A camera looks down through a translucent tray floor and must see parts as dark outlines on an even field. Below lies a board of white LEDs that cover 200 x 160 mm. Design the layer that blends them.

Datum: the board's centre, heights from its upper face.
- Four posts, 12 mm high, stand at ±99.5 and ±82.5 mm. A rubber stop, 8 mm wide and 6 mm high, is screwed down into each post by an M3 stud and clamps this layer.
- A shaken frame hangs above, underside at 22.7 mm. It moves 1.5 mm each way and may touch the stops only beyond that.
- Moving push rods pass the short ends, inner faces at ±109 mm. The housing's long walls are at ±88.8 mm.

Temperature varies by about 30 °C. 200 a year.

Light has to leave this sheet evenly, so it is opal acrylic, which scatters through its whole thickness and needs no coating.

The thickness is limited from above. Between posts and frame there are 10.7 mm; the stop takes 6 and the stroke 1.5, which leaves 3.2. A standard 3 mm sheet fits if it is extruded, and the frame moves 1.7 mm before it meets the stops. Extruded sheet keeps its thickness within about 5%, so it is 3.15 mm at most. Cast sheet is not to be used: sold as 3 mm, it may be 3.7 mm thick, and the frame would meet the stops after 1.0 mm.

At 208 x 174 mm the sheet covers the LEDs on every side. It stays 5 mm from the push rods and 1.8 mm from the walls.

The four holes are 4 mm for M3 studs. Acrylic grows about 0.4 mm over the 199 mm between posts when it warms by 30 °C, and the clearance takes that up without stressing the corners. Corners are rounded to 4 mm. Laser cutting makes outline and holes in one pass, with no tool to pay for at 200 a year.

The model, in build123d:

```python
"""Diffuser. Its underside lies at z = 0, which is 12 mm above the LED board's upper face."""

from build123d import *

BOARD_INSET = 4.5
LIGHT_BOARD = (208, 174)
DIFFUSER_T = 3


def corners(size, at=(0, 0)):
    return [(at[0] + i * size[0] / 2, at[1] + k * size[1] / 2) for i in (-1, 1) for k in (-1, 1)]


def board_holes(size, at=(0, 0)):
    return corners((size[0] - 2 * BOARD_INSET, size[1] - 2 * BOARD_INSET), at)


LIGHT_POSTS = board_holes(LIGHT_BOARD)

with BuildPart() as diffuser:
    with BuildSketch():
        RectangleRounded(*LIGHT_BOARD, 4)
        with Locations(*LIGHT_POSTS):
            Circle(2, mode=Mode.SUBTRACT)
    extrude(amount=DIFFUSER_T)

result = diffuser.part
```
